This piece carries the torque of a robot's shoulder joint from the reducer into the next link. Datum: its outer end face, z = 0, pointing into the joint.

- Reducer output: face at z = 11, outside 97 mm, twelve M5 threads on a 72 mm circle, the first at 15°.
- The reducer's fixed body, 115 mm, begins at z = 14 round it. The input turns with a 36 mm bore.
- Link: a 130 mm bore, 15 mm deep, with eighteen radial M4 screws at z = 7.5, the first 10° from a 4 mm key pin.
- A lip seal runs at z = 15.5 to 18.5 on the same diameter.
- A cable tube, 28 x 2 mm, is held at this end only and must stand straight.
- Torque: 353 N m peak, 560 in an emergency stop. Tilting moment: up to 600 N m.
- 600 a year.

Almost everything is round about one axis, so it is turned from bar, then recessed and drilled.

The emergency torque sets the material. Twelve M5 screws of grade 12.9, at 10 kN each, hold 12 x 10 kN x 0.15 x 0.036 m = 648 N m by friction. Tilting pulls on one of them with 2 x 600 / (12 x 0.036) = 2.8 kN at most, well under that preload. Each head then presses on 33 mm² with 300 MPa, too much for 6061 but not for 7075-T6.

The outside is 129.88 mm from end to rim, so one cut makes both the link's spigot and the seal's track. The heads are sunk 5.5 mm into the end face and leave 5.5 under them.

A recess 2.5 mm deep centres the reducer's output. A wider step round it stays 0.6 mm clear of the fixed body at the side and 0.5 in depth.

A boss stands up into the input's bore with 0.5 mm of room. It grips the cable tube over 28 mm, one diameter, which keeps its free end true, and a shoulder stops the tube.

The part in CadQuery (millimetres):

```python
"""Large output flange. It is drawn in the joint's own place: its outer end face, the brief's z = 0, lies at z = -95.5 here, and z points into the joint as there. The key pin is at +x."""

import cadquery as cq

SPIGOT_PLAY = 0.12
PRESS = 0.02  # of a bearing or dowel in its seat
TUBE_PRESS = 0.03
EDGE = 0.5  # lead-in
JOINT_GAP = 0.5
PITCH = {4: 0.7}
CLEAR = {5: 5.5}
HEAD = {5: 8.5}
KEY_D, KEY_LENGTH, KEY_PROUD = 4, 8, 3
REDUCER_SCREWS = 12
SEAL_WIDTH = 3
TUBE_STOP = 2.5

mouth = -80  # z of the housing's open end
neck_radius = 72.5
spigot, spigot_length = 65, 15  # radius and length of what enters the collar
screws, coupling_screw, margin = 18, (4, 16), 7.5  # in a coupling: number, thread and length, and distance from the collar's end
screw = 5  # at the reducer's faces: thread
flange = 11  # thickness of the output flange
gear_body = 115
output_d, output_pcd = 97, 72
input_bore = 36
tube = (28, 2)  # outside, wall

collar_radius = neck_radius - 1.5
flange_end = mouth - JOINT_GAP - spigot_length
output = flange_end + flange

# Radius of the boss, z of the rim, and radius and floor of the two steps between them: round the reducer, and on its output.
boss, top = input_bore / 2 - 0.5, mouth + SEAL_WIDTH + 0.5
wide, step = gear_body / 2 + 0.6, output + 2.5
pilot, floor = output_d / 2, output

# Its boss stands up into the wave generator, and grips the cable tube for a diameter's length.
outer, stop = spigot - SPIGOT_PLAY / 2, flange_end + TUBE_STOP
grip, bore, crest = (tube[0] - TUBE_PRESS) / 2, tube[0] / 2 - tube[1], stop + tube[0]

profile = [
    (bore, flange_end + 2), (bore + 2, flange_end),
    (outer - EDGE, flange_end), (outer, flange_end + EDGE),
    (outer, top - EDGE), (outer - EDGE, top),
    (wide + EDGE, top), (wide, top - EDGE),
    (wide, step),
    (pilot + EDGE, step), (pilot, step - EDGE),
    (pilot, floor),
    (boss, floor),
    (boss, crest - EDGE), (boss - EDGE, crest),
    (grip + EDGE, crest), (grip, crest - EDGE),
    (grip, stop),
    (bore, stop),
]

piece = cq.Workplane("XZ").polyline(profile).close().revolve(360, (0, 0), (0, 1))

# Reducer screws, with their heads sunk in the outer end face
piece = (
    piece.faces("<Z").workplane(origin=(0, 0, flange_end))
    .polarArray(output_pcd / 2, 15, 360, REDUCER_SCREWS)
    .cboreHole(CLEAR[screw], HEAD[screw] + 1, screw + 0.5)
)

# Coupling screws: thread, and the tapping drill beyond it
m, length = coupling_screw
thread = length - collar_radius + spigot + 1.5 * PITCH[m]
rim = cq.Workplane("YZ", origin=(spigot, 0, mouth - JOINT_GAP - margin))
tapped = (
    rim.circle(m / 2).extrude(-thread)
    .union(rim.circle((m - PITCH[m]) / 2).extrude(-(thread + 2 * PITCH[m])))
)
for k in range(screws):
    piece = piece.cut(tapped.rotate((0, 0, 0), (0, 0, 1), (k + 0.5) * 360 / screws))

# Key pin
piece = piece.cut(rim.circle((KEY_D - PRESS) / 2).extrude(-(KEY_LENGTH - KEY_PROUD + 1)))

result = piece
```
